In a steriliser's rack each tray hangs by two 0.8 mm lips on a pair of rails, and over each lip something must hold the tray's tail down when it is drawn out. Measured back from the middle of the rack's front hoop, the rails start at −23.2 mm, the rear hoop stands at 337.5 mm and the chamber's rear wall at 386.8 mm, where the top pair also has to locate the rack; both hoops are 8 mm wide flat bars, and the part runs along their inner faces, 3 mm above the rail. A 20 N tray drawn 250 mm lifts each guide with 6 N at 90 mm. Everything goes through steam at 138 °C and is washed, and 9,000 are needed a year.

Holding down a sliding lip takes no more than a straight, smooth edge, so this is a piece of 5 mm round wire, cut to 395 mm. Stainless 304 stands steam and washing, and can be welded to the hoops. It is passivated after that.

Between the hoops the wire is a beam: 6 N × 90 × 247.5 / 337.5 = 396 N·mm over 12.3 mm³ gives 32 MPa. It gives way by about 0.5 mm, so the tray stays nearly level.

The length follows from both ends. At the back the top pair reaches the chamber's wall and stops the rack there. At the front it ends 8 mm ahead of the hoop's middle, 15 mm short of the rail. The user can therefore lay a tray's lips on the open rails first and then push them under the guides.

The model, in build123d:

```python
"""Rack guide. z = 0 is its rear end, 386.8 mm behind the middle of the front hoop; z runs toward the front."""

from build123d import *

Z = Vector(0, 0, 1)
UP = (Align.CENTER, Align.CENTER, Align.MIN)
WIRE = 5
GUIDE_L = 395


def facing(point, way, x_dir=None):
    return Plane(Vector(point), x_dir=x_dir, z_dir=way).location if x_dir else Plane(Vector(point), z_dir=way).location


def rods(d, way, length, points, mode=Mode.ADD):
    with Locations(*[facing(p, way) for p in points]):
        Cylinder(d / 2, length, align=UP, mode=mode)


def turned(*steps):
    """Steps (diameter, from, to) along z."""
    for d, start, end in steps:
        rods(d, Z, end - start, [(0, 0, start)])


length = GUIDE_L

with BuildPart() as part:
    turned((WIRE, 0, length))

result = part.part
```
